Flat strips are held on a gluing fixture by small clamps, two on each long edge. An operator sets them by hand when the job changes. There are eight to a machine, 1,600 a year.

The strips are 30 to 35 mm wide and 2 to 3 mm thick, and lie centred on the fixture's face. The clamp sits in a groove 26 mm wide and 3 mm deep, which starts 14 mm from the strip's centre line and runs outward at right angles to it. In the groove's floor, 30 mm from the centre line, is an M3 thread for a thumb screw.

Cover as little of the strip as possible, since glue goes close to the edge. Don't scratch it. A needle passes overhead, so stay within 10 mm above the fixture's face, thumb screw aside. Adhesive will get on the clamp and has to come off again.

Acetal suits this: it doesn't mark the strip, and most adhesives peel off it. The clamp is a finger 26 by 18 mm and 10 mm high, so it stands 7 mm above the fixture.

The nose has a 45 degree lead-in underneath, from 3.5 down to 1.5 mm above the fixture's face. Pushed inward, it rides on the strip's edge and presses it down and sideways at once. A 2 mm strip stops 1.5 mm under the nose, a 3 mm strip only 0.5 mm, so little of the face is lost. The grip on the thickest strips is therefore slight, and is to be tried.

A slot of 9 by 3.4 mm lets the finger move 6 mm on its M3 screw. The contact point then ranges from 13.5 to 19.5 mm off centre for 2 mm strips and 12.5 to 18.5 mm for 3 mm ones, against the 15 to 17.5 mm needed. It is milled from plate in two set-ups.

CAD program (FreeCAD, mm):

```python
"""Work clamp. A slotted finger whose stepped nose rides up the edge of work 2 to 3 thick, and holds it.

The origin is the middle of its underside, which lies on the groove's floor, 3 below the fixture's face. The nose points to -x, towards the strip.
"""

import FreeCAD as App
import Part
from FreeCAD import Vector

CLEARANCE = {3: 3.4, 4: 4.5, 5: 5.5, 6: 6.6, 8: 9}
GROOVE_DEPTH = 3
FINGER = (26, 18, 10)
NOSE_L, NOSE_GAP, NOSE_LEAD = 5, 1.5, 2  # of a clamp: length, height over the fixture and lead-in


def prism(points, direction):
    return Part.Face(Part.makePolygon(points + points[:1])).extrude(direction)


def slot(x, length, width, height):
    """A slot along x with round ends, centred on (x, 0)."""
    r = width / 2
    x0, x1 = x - length / 2 + r, x + length / 2 - r
    outline = Part.Wire([
        Part.LineSegment(Vector(x0, -r, 0), Vector(x1, -r, 0)).toShape(),
        Part.Arc(Vector(x1, -r, 0), Vector(x1 + r, 0, 0), Vector(x1, r, 0)).toShape(),
        Part.LineSegment(Vector(x1, r, 0), Vector(x0, r, 0)).toShape(),
        Part.Arc(Vector(x0, r, 0), Vector(x0 - r, 0, 0), Vector(x0, -r, 0)).toShape(),
    ])
    return Part.Face(outline).extrude(Vector(0, 0, height))


(l, w, h), nose = FINGER, GROOVE_DEPTH + NOSE_GAP
finger = Part.makeBox(l, w, h, Vector(-l / 2, -w / 2, 0))
upright = [e for e in finger.Edges if abs(e.CenterOfMass.z - h / 2) < 1e-6 and e.BoundBox.ZLength > h / 2]
finger = finger.makeFillet(3, upright)

step = [(-l / 2, 0), (NOSE_L - l / 2, 0), (NOSE_L - l / 2, nose), (NOSE_LEAD - l / 2, nose), (-l / 2, nose + NOSE_LEAD)]
finger = finger.cut(prism([Vector(x, -w / 2, z) for x, z in step], Vector(0, w, 0)))
finger = finger.cut(slot(2, 9, CLEARANCE[3], h))

result = finger.removeSplitter()
Part.show(result)
```
